Both ends of a motor's stator core need insulation between steel and coils, and a base for the coil connections. Heights start at the core's end face.

The core has twelve teeth, 10 mm wide, from radius 40 to 52, and a yoke beyond. Inward of radius 40 each tooth spreads into a shoe, which ends at the bore, radius 37; the slot mouths between the shoes are 3 mm wide. Three notches, 3.6 mm wide with their floor at radius 56.4, lie behind teeth 120° apart. Slot films stand 3 mm out beside the teeth. At the core's ends, each coil builds up as much as 5.8 mm over whatever it is wound on.

The rotor's radius is 36 and the frame's 58.5. At one end a cover leaves 13 mm of height. At the other, a ring board with radii of 39 and 55.5 lies at 12, joined to 24 pins, 1 x 10.5 mm. They stand at radius 53.6, 3 mm either side of each tooth's centre, with wire ends wrapped under the board.

The winding runs on 200 V, at about 120 °C. One design serves both ends: 40,000 a year.

Twelve separate caps would each need locating, so one moulded ring covers all the teeth. Glass-filled PBT of V0 grade insulates, stays stiff when warm and holds pressed-in pins. The mould parts at the face on the core.

Each tooth gets a saddle 4 mm high, which rises past the 3 mm films, with 1 mm rounded edges for the wire. It is hollow underneath, to keep the wall at 1.6 mm. Inner and outer cheeks stand 10 mm high and hold in a coil that ends just below that. The inner cheeks start at radius 38.2, 2.2 mm clear of the rotor.

Between the teeth, twelve rests rise to 12 mm and carry the board; the lower bays between them leave 2 mm for the wrapped wire ends. The pin holes are 0.99 mm wide and 5.5 mm deep, for a press fit. Three pegs, 3.5 mm wide, enter the core's notches and fix the angle.

The model, in CadQuery:

```python
"""Tooth insulator. Covers one end of the core (z = 0): a saddle and an inner cheek for each tooth, on a ring that carries the terminal pins and the board."""

import math
import cadquery as cq

DRAFT, CORE_DRAFT, MOULD_DRAFT = 1.5, 3, 0.5
TEETH = 12
NOTCH_W, NOTCH_R, NOTCHES, NOTCH_ANGLE = 3.6, 56.4, 3, 15  # behind three teeth; they clock the sheets and the insulators
TOOTH_W = 10
SHOE_R = 40
YOKE_R = 52
INSULATOR_T, INSULATOR_R, SADDLE_H, SADDLE_EDGE = 1.6, 58.1, 4, 1
CHEEK_T, CHEEK_W, CHEEK_H, CHEEK_R = 1.8, 18.4, 10, 55.4
PEG_L, PEG_PLAY, REST_W, REST_H = 4, 0.05, 5, 12
PIN_D = 1
PIN_SEAT = 5.5
PIN_GRIP = 0.01
PIN_PLACE = (53.6, 3)
HALF_PITCH = 180 / TEETH
SLOT_ANGLES = [2 * k * HALF_PITCH for k in range(TEETH)]
TOOTH_ANGLES = [angle + HALF_PITCH for angle in SLOT_ANGLES]


def swung(x, y, degrees):
    a = math.radians(degrees)
    return x * math.cos(a) - y * math.sin(a), x * math.sin(a) + y * math.cos(a)


def lean(height, degrees):
    return height * math.tan(math.radians(degrees))


PIN_HOLES = [swung(PIN_PLACE[0], way * PIN_PLACE[1], angle) for angle in TOOTH_ANGLES for way in (-1, 1)]


def block(width, length, radius):
    return cq.Sketch().rect(width, length).vertices().fillet(radius)


shoe, peg_t = SHOE_R - CHEEK_T, INSULATOR_R - NOTCH_R - 0.2

insulator = (
    cq.Workplane("XZ")
    .polyline([
        (0, 0),
        (INSULATOR_R, 0),
        (INSULATOR_R - lean(INSULATOR_T, DRAFT), INSULATOR_T),
        (CHEEK_R + 0.2, INSULATOR_T),
        (CHEEK_R, REST_H),
        (0, REST_H),
    ])
    .close()
    .revolve(360, (0, 0, 0), (0, 1, 0))
    .edges(cq.selectors.RadiusNthSelector(1))
    .fillet(0.5)
)
bore = (
    cq.Workplane("XY", origin=(0, 0, REST_H))
    .polygon(TEETH, 2 * YOKE_R / math.cos(math.radians(HALF_PITCH)) + 0.3)
    .extrude(-REST_H, taper=MOULD_DRAFT)
)
# for the wire ends, between the board's rests
bays = (
    cq.Workplane("XY", origin=(0, 0, REST_H))
    .polarArray(YOKE_R, HALF_PITCH, 360, TEETH)
    .rect(2 * (INSULATOR_R - YOKE_R), 2 * lean(YOKE_R, HALF_PITCH) - REST_W)
    .extrude(CHEEK_H - REST_H, taper=CORE_DRAFT)
)
insulator = insulator.cut(bore).cut(bays)

saddle = (
    cq.Workplane("XY", origin=((YOKE_R + shoe) / 2 + 1, 0, 0))
    .rect(YOKE_R - shoe, TOOTH_W)
    .extrude(SADDLE_H, taper=MOULD_DRAFT)
    .edges(">Z and |X")
    .fillet(SADDLE_EDGE)
)
narrow = CHEEK_W / 2 - lean(CHEEK_T, HALF_PITCH)
cheek = (
    cq.Workplane("XY")
    .polyline([(shoe, -narrow), (SHOE_R, -CHEEK_W / 2), (SHOE_R, CHEEK_W / 2), (shoe, narrow)])
    .close()
    .extrude(CHEEK_H, taper=MOULD_DRAFT)
)
hollow = (
    cq.Workplane("XY", origin=((YOKE_R + SHOE_R) / 2, 0, 0))
    .placeSketch(block(YOKE_R - SHOE_R, TOOTH_W - 2 * INSULATOR_T, 0.8))
    .extrude(SADDLE_H - INSULATOR_T, taper=DRAFT)
)
tooth = saddle.union(cheek).cut(hollow)
for angle in TOOTH_ANGLES:
    insulator = insulator.union(tooth.rotate((0, 0, 0), (0, 0, 1), angle))

peg = (
    cq.Workplane("XY", origin=(NOTCH_R + 0.1 + peg_t / 2, 0, 0))
    .placeSketch(block(peg_t, NOTCH_W - 2 * PEG_PLAY, 0.5))
    .extrude(-PEG_L, taper=DRAFT)
    .faces("<Z")
    .edges()
    .fillet(0.3)
)
for k in range(NOTCHES):
    insulator = insulator.union(peg.rotate((0, 0, 0), (0, 0, 1), NOTCH_ANGLE + k * 360 / NOTCHES))

pin_holes = (
    cq.Workplane("XY", origin=(0, 0, CHEEK_H))
    .pushPoints(PIN_HOLES)
    .circle((PIN_D - PIN_GRIP) / 2)
    .extrude(-PIN_SEAT)
)

result = insulator.cut(pin_holes)
```
